This axle carries one driven wheel of a pallet robot and turns it. Distances run outward from the outer face of the arm that holds the bearing housing. Two 6205 bearings (25 × 52 × 15 mm) sit from −6 to 9 and from 30 to 45. The housing ends at 48, with a 44 mm opening. The wheel's web, 7.5 mm thick, has its inner face at 60, a 40 mm bore and six 9 mm holes on a 64 mm circle; the wheel's middle plane is at 42.5. A gearbox's hollow shaft, 24 mm bore with an 8 mm keyway, spans −27 to −127 and hangs on the axle, with one spacer between the bearings and another before the gearbox. All these must be held without end play. The 200 mm wheel carries 2.5 kN, up to 1.5 kN sideways at the floor, and 120 N m peak. Yearly need: 60.

The sideways force decides the strength. At the outer bearing it gives 1.5 kN × 100 mm, and the wheel's load adds 2.5 kN × 5 mm: 163 N m on a 25 mm shaft, or 106 MPa, reversing every turn. I choose 42CrMo4, turned from bar, with journals and gearbox seat cut in one chucking so they run true.

A 32 mm shoulder touches only the outer bearing's inner ring. Outside the housing an 84 mm flange, 10 thick, has six M8 threads for the wheel, and a short pilot centres it.

Inboard the shaft drops to 24 mm for the gearbox, with a 2 mm cone that leads the bearings on. The key is 50 mm long: 120 N m is 10 kN at its radius, about 80 MPa on the hub's side. The end stops 0.5 mm inside the gearbox's shaft and has an M8 thread, so a disc there clamps gearbox, spacers and bearing rings against the shoulder.

The model, in build123d:

```python
"""Wheel axle."""

import math
from build123d import *

LEAD_IN = 0.5
TIGHT = 0.01  # k6 journal in a bearing
PLAY = 0.04  # off a shaft or spigot that slides into its bore
BEARING_D = 25
BEARING_W = 15
INNER_SHOULDER = 32
HUB_L = 48
HUB_LIP = 3
INNER_BEARING_AT = -6
OUTER_BEARING_AT = HUB_L - HUB_LIP - BEARING_W
SPACER_L = OUTER_BEARING_AT - INNER_BEARING_AT - BEARING_W
BOX_AT = INNER_BEARING_AT - SPACER_L  # the gearbox rides on the axle, behind a second spacer
AXLE_FLANGE_D, AXLE_FLANGE_AT, WHEEL_SEAT = 84, 50, 60
WHEEL_PILOT = 40
WHEEL_WEB = 7.5
WHEEL_PCD = 64
BOX_W = 100
BOX_BORE = 24
BOX_KEY, BOX_KEY_DEPTH = (50, 8, 7), 4  # DIN 6885 A, length x width x height
AXLE_STEP, AXLE_END, AXLE_KEY_AT = BOX_AT + 4, BOX_AT - BOX_W + LEAD_IN, BOX_AT - BOX_W / 2
END_THREAD = 21
HANGING = (Align.CENTER, Align.CENTER, Align.MAX)
CUT = Mode.SUBTRACT


def rod(d, z0, z1, mode=Mode.ADD):
    """A round boss or bore about Z."""
    with Locations((0, 0, (z0 + z1) / 2)):
        Cylinder(d / 2, abs(z1 - z0), mode=mode)


def rims(builder, *where):
    """The circular edges with these (diameter, z)."""
    return [e for e in builder.edges().filter_by(GeomType.CIRCLE) if any(abs(2 * e.radius - d) < 0.1 and abs(e.arc_center.Z - z) < 0.01 for d, z in where)]


def ring(pcd, count, first=45):
    return [(pcd / 2 * math.cos(a), pcd / 2 * math.sin(a)) for a in (math.radians(first + 360 * k / count) for k in range(count))]


def keyway(d, z, key, depth):
    """A closed keyway on the +X side of a shaft about Z."""
    with BuildSketch(Plane((d / 2, 0, z), (0, 0, 1), (1, 0, 0))) as slot:
        SlotOverall(key[0], key[1])
    extrude(slot.sketch, amount=-depth, mode=CUT)


pilot_end = WHEEL_SEAT + WHEEL_WEB - LEAD_IN
with BuildPart() as axle:
    rod(BOX_BORE - PLAY, AXLE_END, AXLE_STEP)
    with Locations((0, 0, AXLE_STEP)):
        Cone((BOX_BORE - PLAY) / 2, (BEARING_D + TIGHT) / 2, 2, align=HANGING)  # leads the bearings on
    rod(BEARING_D + TIGHT, AXLE_STEP, OUTER_BEARING_AT + BEARING_W)
    rod(INNER_SHOULDER, OUTER_BEARING_AT + BEARING_W, AXLE_FLANGE_AT)
    rod(AXLE_FLANGE_D, AXLE_FLANGE_AT, WHEEL_SEAT)
    rod(WHEEL_PILOT - PLAY, WHEEL_SEAT, pilot_end)
    chamfer(rims(axle, (BOX_BORE, AXLE_END), (WHEEL_PILOT, pilot_end), (AXLE_FLANGE_D, AXLE_FLANGE_AT), (AXLE_FLANGE_D, WHEEL_SEAT)), LEAD_IN)
    rod(8, AXLE_END, AXLE_END + END_THREAD, CUT)
    keyway(BOX_BORE, AXLE_KEY_AT, BOX_KEY, BOX_KEY_DEPTH)
    with Locations(*ring(WHEEL_PCD, 6, 30)):
        rod(8, AXLE_FLANGE_AT, WHEEL_SEAT, CUT)

result = axle.part
```
